- Fixed front panel of a tablet packer, framing three feeders, a tray and the stop button.
- Datum: x from the middle, y back from the front face, z from the floor, in mm.
- Upper rail: top face z 948.5, y 25 to 75; M4 threads at y 50, 10 either side of x -255, 0 and 255. Rack guides are screwed down through the same threads.
- Lower rail: underside z 547.5; M4 threads at y 34, x -350, -210, 120, 350. The feeders' screws go in from below through 9 mm holes at y 50, x -282.5, -139.5, 3.5, which stay open.
- Posts: inner faces x ±385, front faces y 25.
- Feeder fronts together: x -353 to 74, z 560 to 870. Tray front: x 86 to 367, z 830 to 864. All slide forward.
- Stop button: 22.3 hole at x 247, z 629; palm blows of 100 N.
- Free space: x ±410, z 545.5 to 951; between the posts from z 541.5.
- 150 needed yearly.

The two rails decide how this panel is held. It is 1.5 mm DC01, laser cut and bent, 820 x 405 mm. Its top flange lies on the upper rail and its bottom flange under the lower one, so it pushes on from the front and no screw shows. The rails measure 401 mm over their outer faces. Flanges 401 mm apart inside would bind: panel and rails are painted, and four coats of some 0.08 mm take 0.3 mm. The bends and the welded rails stray by some tenths too. So the flanges are 402 mm apart inside, with the bottom one's underside at z 545; that leaves 0.7 mm for bends and rails, and the flange's screws draw it up to the rail. Only between the posts is there room so low; beyond the flange's ends the face starts at z 548.

The top flange is 70 mm deep, and the rack guides' screws clamp it. The bottom one is 43 mm deep and ends 2.5 mm before the holes for the feeders' screws. Both are 768 mm wide to pass between the posts. The end flanges are 24 mm deep and stop 1 mm before the posts.

The three feeders share one opening, with 1 mm at the sides and 1.5 mm above and below; the tray has 1.5 mm all round. The strip left between the openings is only 9.5 mm wide, so the panel needs care until it is screwed on. The stop button sits 84 mm above the stiff bottom edge.

The model, in CadQuery:

```python
"""Fascia."""

import cadquery as cq

SHEET = 1.5
CLEAR = {2.9: 3.2, 3.5: 3.9, 4.2: 4.6, 3: 3.4, 4: 4.5, 5: 5.5, 6: 6.6, 8: 9}
HALF = 410
TUBE_H = 25
INNER = HALF - TUBE_H  # the posts' inner faces
FRONT_POST = (25, 75)
FRONT_Y = sum(FRONT_POST) / 2
FASCIA_Z = (545, 950)  # the flanges are 1 further apart inside than the rails' outer faces, for paint and bends
FASCIA_SCREWS = [(x, 34) for x in (-350, -210, 120, 350)]
STOP_AT = (247, 629)
RACK_PITCH = 255
RACK_X = (-RACK_PITCH, 0, RACK_PITCH)
GUIDE_SCREW_X = 10
FEEDER_PITCH = 143
FEEDER_X = [-139.5 + FEEDER_PITCH * k for k in (-1, 0, 1)]
FEEDER_Z, DRAWER_Z = (560, 818), (820, 870)
TRAY_X, TRAY_FRONT, TRAY_Z = 226.5, 281, (830, 864)

MIDDLE_Z = sum(FASCIA_Z) / 2
HEIGHT = FASCIA_Z[1] - FASCIA_Z[0]


def flange(origin, inward, normal, depth, half, t=SHEET):
    """A bent edge toward +y, reaching half its length to each side of the origin."""
    return (
        cq.Workplane(cq.Plane(origin, inward, normal))
        .moveTo(4 * t, 0)
        .lineTo(2 * t, 0)
        .tangentArcPoint((0, 2 * t), relative=False)
        .lineTo(0, depth)
        .lineTo(t, depth)
        .lineTo(t, 2 * t)
        .tangentArcPoint((2 * t, t), relative=False)
        .lineTo(4 * t, t)
        .close()
        .extrude(half, both=True)
    )


def opening(xs, zs):
    """A cutter for a window in the panel, with corners of radius 1."""
    return (
        cq.Workplane("XZ")
        .center(sum(xs) / 2, sum(zs) / 2)
        .rect(xs[1] - xs[0], zs[1] - zs[0])
        .extrude(-SHEET)
        .edges("|Y")
        .fillet(1)
    )


def flange_holes(points, z):
    """Cutters for M4 clearance holes through a horizontal flange."""
    return (
        cq.Workplane("XY", origin=(0, 0, z))
        .pushPoints(points)
        .circle(CLEAR[4] / 2)
        .extrude(5, both=True)
    )


GUIDE_SCREW_XS = [x + s * GUIDE_SCREW_X for x in RACK_X for s in (-1, 1)]

# A panel with its face on y = 0 and flanges toward +y
side_half = HEIGHT / 2 - 2 * SHEET - 1
fascia = (
    cq.Workplane("XZ", origin=(0, 0, MIDDLE_Z))
    .rect(2 * HALF - 4 * SHEET, HEIGHT - 4 * SHEET)
    .extrude(-SHEET)
    .union(flange((-HALF, 0, MIDDLE_Z), (1, 0, 0), (0, 0, 1), FRONT_POST[0] - 1, side_half))
    .union(flange((HALF, 0, MIDDLE_Z), (-1, 0, 0), (0, 0, -1), FRONT_POST[0] - 1, side_half))
    .union(flange((0, 0, FASCIA_Z[1]), (0, 0, -1), (1, 0, 0), 70, INNER - 1))
    .union(flange((0, 0, FASCIA_Z[0]), (0, 0, 1), (-1, 0, 0), 43, INNER - 1))
)

feeder_opening = opening(
    (FEEDER_X[0] - FEEDER_PITCH / 2, FEEDER_X[-1] + FEEDER_PITCH / 2),
    (FEEDER_Z[0] - 1.5, DRAWER_Z[1] + 1.5),
)
tray_opening = opening(
    (TRAY_X - TRAY_FRONT / 2 - 1.5, TRAY_X + TRAY_FRONT / 2 + 1.5),
    (TRAY_Z[0] - 1.5, TRAY_Z[1] + 1.5),
)
stop_hole = cq.Workplane("XZ").moveTo(*STOP_AT).circle(22.3 / 2).extrude(-SHEET)  # IEC 60947 panel hole

fascia = (
    fascia.cut(feeder_opening)
    .cut(tray_opening)
    .cut(stop_hole)
    .cut(flange_holes([(x, FRONT_Y) for x in GUIDE_SCREW_XS], FASCIA_Z[1]))
    .cut(flange_holes(FASCIA_SCREWS, FASCIA_Z[0]))
)

result = fascia
```
